This rod links a crank at a robot's elbow to a horn on its wrist and keeps the tool level while the forearm moves.

- Pivot distance 785 mm, axes parallel.
- Across the arm, from one datum: the wrist eye spans 0 to 48 mm, the crank eye 28 to 76 mm. Pins enter at 0 and at 76.
- Each eye holds two taper roller bearings 17 × 40 × 13.25, 4 mm apart, and a 40 × 7 seal on the pin's side.
- The other end of the crank eye takes a pressed Ø40 cap; that of the wrist eye a second 40 × 7 seal.
- The crank leaves a round recess of Ø60 for its eye.
- Push and pull of 1.8 kN, reversing every cycle.
- The arm carries its weight; wood dust all round.
- Yearly need: 150.

The two eyes lie 28 mm apart across the arm. A straight body midway between them shares that offset, 14 mm at each end, and needs no crank in its length.

The offset bends the rod. At the first pocket, 1.8 kN at 11.6 mm gives about 35 MPa, and the direct load another 6. Buckling needs roughly 14 kN, well above the working load. Ductile iron takes this reversal in a slim section, 31 mm deep and 18 thick.

Four pockets on each face, 6.5 mm deep, leave a 5 mm web and take weight off the arm. The body flares into the eyes, which measure about 57 mm and so fit the crank's recess.

It is sand-cast from a split pattern, with 1.5° of draft from the parting. The eyes are then faced and bored from both sides. A shoulder stays between the bearings, and the outer seats run deep enough for the seals and the cap.

The model, in build123d:

```python
"""Front link. x runs from the crank's pivot to the wrist's; y runs across the arm, and the brief's 0 lies at y = 74."""

import functools
import math
from collections import namedtuple
from build123d import *

UP = (0, 0, 1)
FAR = (0, 1, 0)
NEAR = (0, -1, 0)
FRONT = (1, 0, 0)
FOREARM = 785
POINT = 0.3  # a 118 degree drill's point, in diameters
Pivot = namedtuple("Pivot", "bore od width cone cup rollers journal span retainer retainer_t screw spacer shim")
LINK_PIVOT = Pivot(17, 40, 13.25, 12, 11, 14, 25, 4, 25, 5, 6, 24, (17, 24))  # bearings 30203
BEARING_Z = 7.75
SEAT_FIT = 0.025  # a bearing's seat is P7
GAUGE = 4  # blind reamed holes up to this size are drilled 0.5 deeper, larger ones 1; this link has none
EYE_R, EYE_L, DRAFT = 28, 48, 1.5
FRONT_LINK_Y, FRONT_LINK_T, FRONT_LINK_DEPTH = 112, 18, 31
FRONT_EYES_Y = (102, 74)  # near faces of its eyes at the crank and at the horn
FRONT_POCKET, FRONT_POCKET_PITCH = (144, 20, 6.5), 170
BUTTON_D, BUTTON_H = 19, 2


def side(y):
    """A sketch plane across the robot at y; its u is x, its v is z."""
    return Plane.XZ.offset(-y)


def facing(at, way, turn=0):
    """A place whose z points along way."""
    square = FRONT if abs(way[0]) < 1e-6 else FAR if abs(way[1]) < 1e-6 else UP
    return Location(Plane(at, square, way)) * Rot(0, 0, turn)


def bend_points(before, at, after, r):
    """Start, middle and end of the arc of radius r that rounds a corner."""
    a, b = (before - at).normalized(), (after - at).normalized()
    half = math.radians(a.get_angle(b)) / 2
    return at + a * (r / math.tan(half)), at + (a + b).normalized() * (r / math.sin(half) - r), at + b * (r / math.tan(half))


def outline(*points):
    """A face through corners (u, v), or (u, v, radius) where they are rounded."""
    at = [Vector(p[0], p[1]) for p in points]
    bends = [bend_points(at[k - 1], at[k], at[(k + 1) % len(at)], p[2]) if len(p) > 2 and p[2] else (at[k],) for k, p in enumerate(points)]
    edges = []
    for bend, following in zip(bends, bends[1:] + bends[:1]):
        if len(bend) == 3:
            edges.append(Edge.make_three_point_arc(*bend))
        if (following[0] - bend[-1]).length > 1e-6:
            edges.append(Edge.make_line(bend[-1], following[0]))
    face = Face(Wire(edges))
    return face if face.normal_at().Z > 0 else -face


def across(shape, y0, y1, mode=Mode.ADD, taper=0):
    """Extrudes a side outline (x, z) from y0 to y1."""
    extrude(side(y0) * shape, abs(y1 - y0), dir=FAR if y1 > y0 else NEAR, taper=taper, mode=mode)


def disc(r, u=0, v=0):
    return Pos(u, v) * Face(Wire.make_circle(r))


def slot(length, width, u=0, v=0, angle=0):
    r = width / 2
    return Pos(u, v) * Rot(0, 0, angle) * outline((-length / 2, -r, r), (length / 2, -r, r), (length / 2, r, r), (-length / 2, r, r))


Holes = namedtuple("Holes", "name kind way spots d depth through lead pitch", defaults=[0])  # way: out of the face that they enter


def bored(name, way, spot, d, depth, lead=0.8, through=False):
    return Holes(name, "bore", way, [spot], d, depth, through, lead)


def pilot_hole(holes):
    """Diameter and full depth of the drilled hole under a thread or a reamer."""
    if holes.kind == "tap":
        return round(holes.d - holes.pitch + 0.001, 1), holes.depth + (0 if holes.through else 3 * holes.pitch)
    return round(holes.d - 0.2, 1) if holes.d <= 13 else holes.d - 0.5, holes.depth + (0 if holes.through else 1 if holes.d > GAUGE else 0.5)


def cut_holes(groups):
    for holes in groups:
        r, deep, lead = holes.d / 2, holes.depth, holes.lead
        profile = [(0, 0), *([(r + lead, 0), (r, -lead)] if lead else [(r, 0)]), (r, -deep)]
        if holes.kind == "cone":
            profile = [(0, 0), (r, 0), (0, -deep)]
        elif holes.through or holes.kind in ("sink", "bore"):
            profile += [(0, -deep)]
        elif holes.kind == "drill":
            profile += [(0, -deep - POINT * holes.d)]
        else:
            d, full = pilot_hole(holes)
            profile += [(d / 2, -deep), (d / 2, -full), (0, -full - POINT * d)]
        tool = Solid.revolve(Plane.XZ * outline(*profile), 360, Axis.Z)
        with Locations(*[facing(spot, holes.way) for spot in holes.spots]):
            add(tool, mode=Mode.SUBTRACT)


def bearing_seats(pivot, place, length):
    """The stepped bore of a pivot's eye; place lies on the face where the pin enters."""
    inward = Plane(place).z_dir
    first, way = BEARING_Z + pivot.width, tuple(round(v, 9) for v in inward)
    back = tuple(-v for v in way)
    return [bored("shoulder between the bearings", back, tuple(place.position), pivot.od - 6, length, 0, True),
            bored("seat of seal and first bearing", back, tuple(place.position), pivot.od - SEAT_FIT, first),
            bored("seat of second bearing", way, tuple(place.position + inward * length), pivot.od - SEAT_FIT, length - first - pivot.span)]


FRONT_EYES = (facing((0, FRONT_EYES_Y[0] + EYE_L, 0), NEAR), facing((FOREARM, FRONT_EYES_Y[1], 0), FAR))
FRONT_LINK_HOLES = [holes for eye in FRONT_EYES for holes in bearing_seats(LINK_PIVOT, eye, EYE_L)]


def drafted(shape, parting, y0, y1):
    """A cast shape that leans in from the parting on both sides."""
    across(shape, parting, y0, taper=DRAFT)
    across(shape, parting, y1, taper=DRAFT)


def cast_pocket(shape, y_face, y_floor):
    """A drafted pocket with a rounded floor."""
    with BuildPart() as pocket:
        across(shape, y_face, y_floor, taper=3)
        fillet(pocket.faces().sort_by(Axis.Y)[-1 if y_floor > y_face else 0].edges(), 2.5)
    add(pocket.part, mode=Mode.SUBTRACT)


@functools.cache
def front_link_casting():
    near, far, half = FRONT_LINK_Y - FRONT_LINK_T / 2, FRONT_LINK_Y + FRONT_LINK_T / 2, FRONT_LINK_DEPTH / 2
    flare = [(0, EYE_R - 2), (50, half, 90), (FOREARM - 34, half, 40), (FOREARM, EYE_R - 8)]
    with BuildPart() as link:
        drafted(outline(*flare, *[(p[0], -p[1], *p[2:]) for p in flare[::-1]]), FRONT_LINK_Y, near, far)
        for x, y in zip((0, FOREARM), FRONT_EYES_Y):
            drafted(disc(EYE_R + 0.6, x), FRONT_LINK_Y, y, y + EYE_L)
        for k in (-1.5, -0.5, 0.5, 1.5):
            for face, inward in ((near, 1), (far, -1)):
                cast_pocket(slot(*FRONT_POCKET[:2], FOREARM / 2 + k * FRONT_POCKET_PITCH), face, face + inward * FRONT_POCKET[2])
        for k in range(-2, 3):
            across(disc(BUTTON_D / 2, FOREARM / 2 + k * (FRONT_POCKET_PITCH + (abs(k) == 2))), far, far + BUTTON_H, taper=15)
    return link.part


with BuildPart() as link:
    add(front_link_casting())
    cut_holes(FRONT_LINK_HOLES)

result = link.part
```
